A 2.05 kg battery, 174 long, 78 wide and 68 high, lies lengthwise in a drone's nose. It must be changed by hand without tools, yet not creep forward, since its place sets the balance. Design what it lies on. Datum: x forward from the wing's main tube, y left, z up from the tops of the support posts; mm.

The posts have M3 threads at (203, ±44) and (346, ±26). The body stops the pack's rear end at x 141.5, where a ledge holds it at z 3. The pack's centre belongs at x 229. Two hook-and-loop straps, 16 wide and 1.2 thick, go round it at x 222 and 272.

The body leaves a half width of 61 at x 180, 58 at x 316 and 54 at x 352. A camera's slip ring ends 2.5 below the post tops at (290, 0). Hard flying presses the pack down with 100 N. 80 a year.

The pack's rear end is already held at z 3, so the floor is 3 mm thick and the battery lies level. The front end needs a stop that a hand can lift the pack over. I raise the tray to 8 mm ahead of x 316.5. With the body's stop at 141.5, that leaves the 174 mm pack 1 mm of play.

Short guides 79 mm apart centre it sideways. Each strap passes through slots 20 × 3 mm beside the pack and holds it down behind the step. The front screws stand in the step, sunk 5 mm, so their heads can't catch the battery as it slides over.

The 100 N needs no heavy plate: the pack is stiff and bridges the floor. So I open six windows of 28 × 24 mm in it and hollow the step from below. Low rims along the sides stiffen the edges. The tray itself ends at the post tops, which keeps the gap to the slip ring. Only the straps run beneath it, 1.2 mm lower; they pass behind the slip ring, and still lie 1.3 mm above its end.

Sintered PA12 gives step, guides and slots in one piece. It is hidden inside, so it stays unpainted.

The part in build123d (millimetres):

```python
"""Battery tray. The pack drops between two guides, behind a step in which the front screws lie sunk."""

from build123d import *

ADD, CUT = Mode.ADD, Mode.SUBTRACT
SIDES = {"Left": 1, "Right": -1}
BATTERY, BATTERY_X, STRAPS, STRAP_W = (174, 78, 68), 229, (222, 272), 16
TRAY_X = (178, 352)
TRAY_W = 100
TRAY_T = 3
TRAY_STEP = 5
BATTERY_STOPS = [BATTERY_X + way * (BATTERY[0] / 2 + 0.5) for way in (-1, 1)]
TRAY_SCREWS = [(203, -44), (203, 44), (346, -26), (346, 26)]
METRIC = {2: (3.8, 2, 1.5, 2.4, 3), 2.5: (4.5, 2.5, 2, 2.9, 4), 3: (5.5, 3, 2.5, 3.4, 4), 4: (7, 4, 3, 4.5, 6)}


def block(xs, ys, zs, mode=ADD):
    """A box between the given limits."""
    low = [min(v) for v in (xs, ys, zs)]
    add(Solid.make_box(*(abs(v[1] - v[0]) for v in (xs, ys, zs)), Plane(low)), mode=mode)


def rod(start, end, d, mode=ADD):
    """A round boss or hole from one point to another."""
    way = Vector(end) - Vector(start)
    add(Solid.make_cylinder(d / 2, way.length, Plane(Vector(start), z_dir=way)), mode=mode)


(x0, x1), half, beside, top = TRAY_X, TRAY_W / 2, BATTERY[1] / 2 + 0.5, TRAY_T + TRAY_STEP
with BuildPart() as tray:
    with BuildSketch() as outline:
        Polygon((x0, -half), (x1 - 36, -half), (x1, 16 - half), (x1, half - 16), (x1 - 36, half), (x0, half), align=None)
        fillet(outline.vertices(), 4)
        with Locations(*TRAY_SCREWS):
            Circle(METRIC[3][3] / 2 + 0.2, mode=CUT)
        with Locations(*[(x, way * (BATTERY[1] / 2 + 1.5)) for x in STRAPS for way in (-1, 1)]):
            RectangleRounded(STRAP_W + 4, 3, 1, mode=CUT)
        with Locations((sum(STRAPS) / 2 + 14, 0)), GridLocations(36, 32, 3, 2):
            RectangleRounded(28, 24, 5, mode=CUT)
    extrude(amount=top)
    block((x0, x1 - 40), (2 - half, half - 2), (TRAY_T, top), CUT)  # leaves a rim along each edge
    block((x0, BATTERY_STOPS[1]), (-beside, beside), (TRAY_T, top), CUT)
    block((BATTERY_STOPS[1] + 4, x1 - 4), (-20, 20), (0, TRAY_STEP), CUT)
    for side in SIDES.values():
        block((STRAPS[1] + STRAP_W, BATTERY_STOPS[1]), (side * beside, side * (beside + 2)), (0, top))
    for x, y in TRAY_SCREWS:
        rod((x, y, TRAY_T), (x, y, top), METRIC[3][0] + 1.5, CUT)

result = tray.part
```
